Four motor leads, 1.2 mm thick, cross the rear bay of a stepper motor. This part keeps them off the turning shaft and the code disc. Distances run back from the bay's floor.

- Bay: 36 mm square, corner radius 6.5, in the middle of each side wall a rib, 3 mm high, with a nose of radius 2.5 that blends into the wall at 6.5. Down each corner, from the bay's open end to the floor, runs a channel for a tie screw, 6 mm across, centred at (±15.5, ±15.5).
- The leads stay between the floor and 11.5.
- Shaft: 5 mm across. From 9 back it carries a hub of 11 mm; a key reaches the hub's set screw from the side at 14.5.
- The code disc, 22 mm across, turns at 17.5.
- Two hexagonal posts, 4 mm across flats, stand at (11, −11) and (−11, 11). A circuit board lies on them at 20.
- Nothing conductive; about 85 °C.
- It goes in from behind, after the leads are plugged in and before hub, disc and board. No tools.
- 1,000 a year.

The leads need a wall behind them and a tube beside them, both thin and insulating. Moulding makes these in one shot, and PBT with 30 % glass stays stiff at 85 °C.

The wall is 1 mm thick and lies at 11.7 mm, clear of the key's way. It follows the bay's outline with 0.3 mm of play, into the screw channels in the corners too. The tube reaches from there to the floor, 12.4 mm inside at its wide end, so shaft and hub turn within it.

Nothing fastens the guard. Two sleeves slide over the posts and end 0.1 mm short of the board, so floor and board shut it in. Their 4.9 mm bores clear the posts' 4.6 mm corners.

The tube and the outsides of the sleeves have 0.5° of draft to leave the mould. The upper edge stands 0.8 mm off the bay's wall. That is room for the gate's stub, and still too narrow for a 1.2 mm lead.

Round ears shut the corners. A wall that followed only the bay's 6.5 mm corner radius would leave gaps of up to 2.5 mm at the screw channels, and a lead could slip through them toward the disc. So the wall has an ear of 5.4 mm at each (±15.5, ±15.5), left whole where the upper edge is cut back. That leaves 0.3 mm round each ear in its 6 mm channel.

The part in FreeCAD (millimetres):

```python
"""Lead guard. A wall across the bay, a tube round the shaft and its hub, and two sleeves on the spacers. Floor and board shut it in.

z = 0 is the wall's front face, 11.7 back from the bay's floor, and z points back. Seen from behind, x points right and y up.
GUARD_Z and SHIELD_T are counted from the rear housing's front face; the bay's floor lies at SHIELD_T."""

from math import atan2, cos, radians, sin, sqrt, tan
import FreeCAD as App
import Part
from FreeCAD import Vector

LEAD_IN = 0.3
SHIELD_T, BAY_W, BAY_FILLET = 8.5, 36, 6.5
RIB_X = 17.5
RIB_D = 5
TIE_SQUARE, TIE_CHANNEL_D = 31, 6  # the tie screws' channels down the bay's corners; an ear of the wall shuts each to the leads
GUARD_Z, GUARD_T, GUARD_PLAY, GUARD_DRAFT = 20.2, 1, 0.3, 0.5  # shuts the motor's leads off from all that turns
GUARD_BORE, GUARD_SLEEVE_D, GUARD_SLEEVE_BORE, GUARD_END_PLAY = 12.4, 7, 4.9, 0.1
GUARD_GATE_ROOM = 0.8  # its upper edge stands back for the gate's vestige, by less than a lead is thick
SPACER_L = 20
SPACER_XY = 11
SPACERS = [(SPACER_XY, -SPACER_XY), (-SPACER_XY, SPACER_XY)]


def line(*points):
    return Part.LineSegment(*[Vector(x, y, 0) for x, y in points]).toShape()


def arc(*points):
    return Part.Arc(*[Vector(x, y, 0) for x, y in points]).toShape()


def encoder_bay(play):
    """The bay's outline, drawn in by play. The corners and the ribs' flanks are rounded with BAY_FILLET."""
    side, r = BAY_W / 2 - play, BAY_FILLET - play
    c = BAY_W / 2 - BAY_FILLET
    mid = c + r * sqrt(0.5)
    # centre height and angle of the rounding between a rib and the bay's side
    flank_y = sqrt((RIB_D / 2 + BAY_FILLET) ** 2 - (RIB_X - c) ** 2)
    angle = atan2(flank_y, RIB_X - c)
    end_x, end_y = c + r * cos(angle), flank_y - r * sin(angle)
    mid_x, mid_y = c + r * cos(angle / 2), flank_y - r * sin(angle / 2)

    # the lower edge and the right side, upwards; the other half is the same, turned half round
    half = [
        line((-c, -side), (c, -side)),
        arc((c, -side), (mid, -mid), (side, -c)),
        line((side, -c), (side, -flank_y)),
        arc((side, -flank_y), (mid_x, -mid_y), (end_x, -end_y)),
        arc((end_x, -end_y), (RIB_X - RIB_D / 2 - play, 0), (end_x, end_y)),
        arc((end_x, end_y), (mid_x, mid_y), (side, flank_y)),
        line((side, flank_y), (side, c)),
        arc((side, c), (mid, mid), (c, side)),
    ]
    other = [e.rotated(Vector(0, 0, 0), Vector(0, 0, 1), 180) for e in half]
    return Part.Face(Part.Wire(half + other))


tube_l, slope = GUARD_Z - SHIELD_T, 2 * tan(radians(GUARD_DRAFT))
tube_d, top = GUARD_BORE + 2 * GUARD_T, SPACER_L - tube_l - GUARD_END_PLAY
down = Vector(0, 0, -1)

guard = encoder_bay(GUARD_PLAY).extrude(Vector(0, 0, GUARD_T))
guard = guard.cut(Part.makeBox(BAY_W, 2 * GUARD_GATE_ROOM, GUARD_T, Vector(-BAY_W / 2, BAY_W / 2 - GUARD_GATE_ROOM, 0)))
ears = [
    Part.makeCylinder(TIE_CHANNEL_D / 2 - GUARD_PLAY, GUARD_T, Vector(x * TIE_SQUARE / 2, y * TIE_SQUARE / 2, 0))
    for x in (1, -1)
    for y in (1, -1)
]
guard = guard.multiFuse(ears).removeSplitter()

tube = Part.makeCone(tube_d / 2, (tube_d - slope * tube_l) / 2, tube_l, Vector(0, 0, 0), down)
bore_l = tube_l + GUARD_T
bore = Part.makeCone(GUARD_BORE / 2, (GUARD_BORE - slope * bore_l) / 2, bore_l, Vector(0, 0, GUARD_T), down)
guard = guard.fuse(tube).removeSplitter().cut(bore)

for x, y in SPACERS:
    foot = Vector(x, y, 0)
    sleeve = Part.makeCone(GUARD_SLEEVE_D / 2, (GUARD_SLEEVE_D - slope * top) / 2, top, foot)
    guard = guard.fuse(sleeve).removeSplitter()
    guard = guard.cut(Part.makeCylinder(GUARD_SLEEVE_BORE / 2, top, foot))
    guard = guard.cut(Part.makeCone(GUARD_SLEEVE_BORE / 2 + LEAD_IN, GUARD_SLEEVE_BORE / 2, LEAD_IN, foot))

result = guard.removeSplitter()
Part.show(result)
```
